Rear end of a plug-in fan module. It guides the module into its bay and holds the contact card, with the fan's air blowing through; 100,000 a year.

- Datum: y = 0 at the fan's rear face, rearward positive; x, z from the fan's axis.
- Fan: 40 mm square, air bore 38 mm, rotor 1 mm inside the face. Peg holes 1.95 × 2 deep at (12.4, 17.2) and (-12.4, -17.2). Four M3 ties on a 32 mm square end here, heads 5.6 mm, 250 N each.
- Card: underside at z = -10, 28 mm wide, y = 9 to 29, on two thread-forming 2 mm screws at x = ±10.5, y = 18, 4.5 long. Up to 100 N toward the fan.
- Eight leads arrive at the lower left, z = -8 to -13, and plug into the card's front. They must stay off the rotor.
- Bay: 40.6 mm square; guides 8 wide, 4 deep at top and bottom middle from y = 4.6.
- V-0, 45 °C air.

Air comes first, so the piece is a 3 mm plate with a wide octagonal opening, 37.6 mm across flats, and an open trough behind it rather than a closed box. It is moulded in PC-ABS V0.

- Sloping gussets tie the trough to the plate. The trough's sides taper 11.6° and steer the module into the bay.
- A tab on top and a longer tongue below, 7.2 mm wide at the guides, have tapered noses and key the module.
- Two 5 mm posts with 1.6 mm pilot holes carry the card. At 50 N each, 3.7 mm above the floor, a post sees about 15 MPa even without the rib behind it.
- A gap in the plate at the lower left lets the leads in. They run behind an upright 2.4 mm wide, which keeps them from the rotor.
- Two 1.8 mm pegs line the plate up with the fan, so the ties only clamp.

CAD program (FreeCAD, mm):

```python
"""Carrier."""

import FreeCAD as App
import Part
from FreeCAD import Vector
from math import pi, radians, tan

DRAFT = 0.6
SLOPE = tan(radians(DRAFT))
FAN, FAN_R = 40, 4
TIE_PITCH, TIE_HOLE = 32, 3.4  # standard face of a 40 mm fan, M3
PEG_D = 1.8
PEG_H = 1.5
PEG_AT = (12.4, 17.2)
PLATE_T, SHELL, SHELL_WALL = 3, (20, 7.7), 1.2
GUSSET_TOP, GUSSET_Y, SHELF_Z, SHELF_Y = 12.3, 13.1, -10, 20.2
LIP_Z, LIP_Y, FLOOR_Z, FLOOR_T = -12, 22.6, -14.7, 1.5
TAB = [(PLATE_T, 9, 2.7, 0), (4, 7.2, 2.65, 0), (7.6, 6.9, 2.55, 0), (9, 5.7, 1.5, 0.8)]  # y, width, thickness, lead-in of the outer face
TONGUE = [(PLATE_T, 9, 3.3, 0), (4, 7.2, 3.25, 0), (10.4, 7, 3.1, 0), (10.6, 7, 2.6, 0), (11.8, 6.9, 2.55, 0), (13.3, 5.7, 1.4, 0.9)]
WEDGE = 11  # degrees: the shell's sides lead the module into the bay from 2.2 aside
WAY_TOP = -4.3
GUARD_X, GUARD_W, GUARD_TOP = -6.2, 2.4, -6  # the leads run behind this post, off the rotor
POST_D, POST_X, POST_Y, PILOT_D = 5, 10.5, 18, 1.6
TIES = [(x * TIE_PITCH / 2, y * TIE_PITCH / 2) for x in (-1, 1) for y in (-1, 1)]
PEGS = [(side * PEG_AT[0], side * PEG_AT[1]) for side in (1, -1)]
POSTS = [(-POST_X, POST_Y), (POST_X, POST_Y)]


def octagon(half, side):
    return [(half, side), (side, half), (-side, half), (-half, side), (-half, -side), (-side, -half), (side, -half), (half, -side)]


def outline(points, y):
    """Closed wire through the (x, z) points at y."""
    return Part.makePolygon([Vector(x, y, z) for x, z in points + points[:1]])


def trough(inset, floor, start, end):
    """The octagonal shell less inset, cut off at floor; it narrows toward the rear."""
    sections = []
    for y in (start, end):
        less, lean = inset + (y - PLATE_T) * SLOPE, (y - PLATE_T) * tan(radians(WEDGE))
        half, side = SHELL[0] - less - lean, SHELL[1] - less * tan(pi / 8) + lean
        bottom = floor + (y - PLATE_T) * SLOPE
        corner = half + side + bottom  # where the slanted sides meet the floor
        points = octagon(half, side)
        points[5:7] = [(-corner, bottom), (corner, bottom)]
        sections.append(outline(points, y))
    return Part.makeLoft(sections, True)


profile = [
    (PLATE_T, FLOOR_Z - 1), (LIP_Y - 3.5, FLOOR_Z - 1), (LIP_Y, LIP_Z - 1), (LIP_Y, LIP_Z), (SHELF_Y, LIP_Z), (SHELF_Y, SHELF_Z),
    (GUSSET_Y, SHELF_Z), (PLATE_T + 0.5, GUSSET_TOP), (PLATE_T, GUSSET_TOP),
]
side_view = Part.Face(Part.makePolygon([Vector(-FAN, y, z) for y, z in profile + profile[:1]]))
shell = (
    trough(0, FLOOR_Z, PLATE_T, LIP_Y)
    .cut(trough(SHELL_WALL, FLOOR_Z + FLOOR_T, PLATE_T, SHELF_Y))
    .common(side_view.extrude(Vector(2 * FAN, 0, 0)))
)

carrier = Part.makeBox(FAN, PLATE_T, FAN, Vector(-FAN / 2, 0, -FAN / 2))
carrier = carrier.makeFillet(FAN_R, [e for e in carrier.Edges if e.BoundBox.YLength > PLATE_T / 2])
opening = Part.Face(outline(octagon(SHELL[0] - SHELL_WALL, SHELL[1] - SHELL_WALL * tan(pi / 8)), 0))
carrier = carrier.cut(opening.extrude(Vector(0, PLATE_T, 0)))
carrier = carrier.fuse(
    Part.makeBox(TIE_PITCH - TIE_HOLE, PLATE_T, FLOOR_T, Vector(-(TIE_PITCH - TIE_HOLE) / 2, 0, FLOOR_Z))
)
for side, ((_, width, thick, _), *_) in ((1, TAB), (-1, TONGUE)):
    z = side * (FAN - thick) / 2
    carrier = carrier.fuse(Part.makeBox(width, PLATE_T, thick, Vector(-width / 2, 0, z - thick / 2)))

for x, z in TIES:
    carrier = carrier.cut(Part.makeCylinder(TIE_HOLE / 2, PLATE_T, Vector(x, 0, z), Vector(0, 1, 0)))
# way for the leads
carrier = carrier.cut(
    Part.makeBox(FAN / 2, PLATE_T, WAY_TOP - FLOOR_Z - FLOOR_T, Vector(-FAN / 2, 0, FLOOR_Z + FLOOR_T))
)
carrier = carrier.fuse(
    Part.makeBox(GUARD_W, PLATE_T, GUARD_TOP - FLOOR_Z, Vector(GUARD_X - GUARD_W / 2, 0, FLOOR_Z))
)
for x, z in PEGS:
    carrier = carrier.fuse(Part.makeCylinder(PEG_D / 2, PEG_H, Vector(x, 0, z), Vector(0, -1, 0)))
carrier = carrier.fuse(shell)

for side, rows in ((1, TAB), (-1, TONGUE)):  # keys for the bay's guides
    sections = []
    for y, width, thick, lead_in in rows:
        z = side * ((FAN - thick) / 2 - lead_in - (y - PLATE_T) * SLOPE)
        x, low, high = width / 2, z - thick / 2, z + thick / 2
        sections.append(outline([(-x, low), (x, low), (x, high), (-x, high)], y))
    carrier = carrier.fuse(Part.makeLoft(sections, True, True))

post_h = SHELF_Z - FLOOR_Z - FLOOR_T + 0.1
for x, y in POSTS:
    post = Part.makeCylinder(POST_D / 2, post_h, Vector(x, y, SHELF_Z - post_h)).fuse(
        Part.makeBox(POST_D, SHELF_Y - POST_Y, post_h, Vector(x - POST_D / 2, y, SHELF_Z - post_h))
    )
    carrier = carrier.fuse(post)
for x, y in POSTS:
    carrier = carrier.cut(Part.makeCylinder(PILOT_D / 2, 2 * FAN, Vector(x, y, -FAN)))

result = carrier.removeSplitter()
Part.show(result)
```
